On a pallet robot this part pushes and pulls the right fork along a rail, while the fork rests on its own wheels and must rise and fall freely.

Datum: the front rail block's centre; distances rearward and up.
- Two rail blocks, at 0 and 230, each with four M4 threads on a 26 mm square.
- Two 14 mm studs on the fork, at -44 and 275. Height -6 on a level floor, -14 in a hollow, 19 when drawn up. If the lift draws up too far, the fork may tilt but nothing may jam.
- The fork's wall slides 1 mm from the inner face.
- Chain lugs are welded to the outer face at 55 and 173.
- A cable bracket with two M3 screws, at 223 and 253, 36.75 up.
- Cables cross to the fork at 2, centred 36.75 up.
- Room: from -35 to 45 in height.
- Fore-and-aft force 1 kN. 200 a year.

A flat plate is enough, since the force is only 1 kN and the pallet's weight never comes here. It is 5 mm S355, laser cut and drilled, and zinc plated once the lugs are on. It measures 355 x 72 and ends 3 mm below the upper limit.

The studs run in upright slots 14.4 wide, so they pass the push with 0.2 mm of play each way. Both slots go down to the hollow's -14. The front one ends at 19, where the drawn-up stud meets it. The rear one goes 8 higher, so a lift that closes too far tilts the fork about the front stud instead of straining the plate.

With the fork's wall 1 mm away no screw head may stand out, so all eight M4 and both M3 holes are countersunk from the inner face. The upper edge has a notch 44 wide where the cables cross.

The part in FreeCAD (millimetres):

```python
"""Right carriage. The front stud hangs at its slot's upper end. The rear slot is longer, so that a lift which closes too far only tilts the fork.

X runs rearward and Y up, both from the robot's origin: the front rail block's centre lies at (-470, 55). The inner face is at Z = 0."""

import FreeCAD as App
import Part
from FreeCAD import Vector

CLEAR = {3: 3.4, 4: 4.5, 5: 5.5, 6: 6.6, 8: 9}
SUNK = {3: 6.8, 4: 9, 6: 13.5, 8: 18}  # countersinks for ISO 10642
FLOAT, FLOAT_SPARE = 25, 8  # the fork drops so far to the floor, and can follow a hollow so much further
FLOAT_Y = (-514, -195)
FLOAT_Z = 49
STUD_D = 14
CABLE_Y = -468
CARRIAGE_T = 5
SLIDE_Z = (38, 73)
CARRIAGE_Y = (-532, -177)
CARRIAGE_Z = (25, 97)
RAIL_Z = 55
CARRIAGE_BLOCKS = (-470, -240)
BLOCK_HOLES = 13
TRAIL_H = 15
TRAIL_R = 38
TRAIL_ENDS = (-232, 484)
TRAIL_BED = (26, 3)
TRAIL_END_SCREWS = 15
TRAIL_RISE = 7
TRAIL_GAP = 1.25  # free height under the chain that carries the cables to their bracket
TRAIL_Z = SLIDE_Z[1] + TRAIL_BED[1] + TRAIL_GAP + TRAIL_H / 2
TRAIL_PLUG_Z = (TRAIL_Z + TRAIL_RISE, TRAIL_Z + TRAIL_RISE + 2 * TRAIL_R)


def rect(x0, x1, y0, y1, r):
    box = Part.makeBox(x1 - x0, y1 - y0, CARRIAGE_T, Vector(x0, y0, 0))
    upright = [e for e in box.Edges if e.BoundBox.ZLength > CARRIAGE_T / 2]
    return box.makeFillet(r, upright)


def slot(x, y0, y1, width):
    """An upright slot between two end centres."""
    r = width / 2
    edges = [
        Part.LineSegment(Vector(x + r, y0, 0), Vector(x + r, y1, 0)).toShape(),
        Part.Arc(Vector(x + r, y1, 0), Vector(x, y1 + r, 0), Vector(x - r, y1, 0)).toShape(),
        Part.LineSegment(Vector(x - r, y1, 0), Vector(x - r, y0, 0)).toShape(),
        Part.Arc(Vector(x - r, y0, 0), Vector(x, y0 - r, 0), Vector(x + r, y0, 0)).toShape(),
    ]
    return Part.Face(Part.Wire(edges)).extrude(Vector(0, 0, CARRIAGE_T))


def four(a, b, at=(0, 0)):
    return [(at[0] + i * a, at[1] + j * b) for i in (-1, 1) for j in (-1, 1)]


def sunk_holes(d, places):
    """Through holes for countersunk screws whose heads lie flush with the inner face."""
    tools = []
    for x, y in places:
        base = Vector(x, y, 0)
        tools.append(Part.makeCylinder(CLEAR[d] / 2, CARRIAGE_T, base))
        tools.append(Part.makeCone(SUNK[d] / 2, CLEAR[d] / 2, (SUNK[d] - CLEAR[d]) / 2, base))
    return tools


def block_holes(blocks):
    return [p for y in blocks for p in four(BLOCK_HOLES, BLOCK_HOLES, (y, RAIL_Z))]


TRAIL_SCREWS = [[(y + j * TRAIL_END_SCREWS, z) for j in (-1, 1)] for y, z in zip(TRAIL_ENDS, TRAIL_PLUG_Z)]

carriage = rect(*CARRIAGE_Y, *CARRIAGE_Z, 4)
for y, spare in zip(FLOAT_Y, (0, FLOAT_SPARE)):
    carriage = carriage.cut(slot(y, FLOAT_Z - FLOAT_SPARE, FLOAT_Z + FLOAT + spare, STUD_D + 0.4))
carriage = carriage.cut(rect(CABLE_Y - 22, CABLE_Y + 22, TRAIL_PLUG_Z[0] - 7, CARRIAGE_Z[1] + 10, 4))
for tool in sunk_holes(4, block_holes(CARRIAGE_BLOCKS)) + sunk_holes(3, TRAIL_SCREWS[0]):
    carriage = carriage.cut(tool)

result = carriage.removeSplitter()
Part.show(result)
```
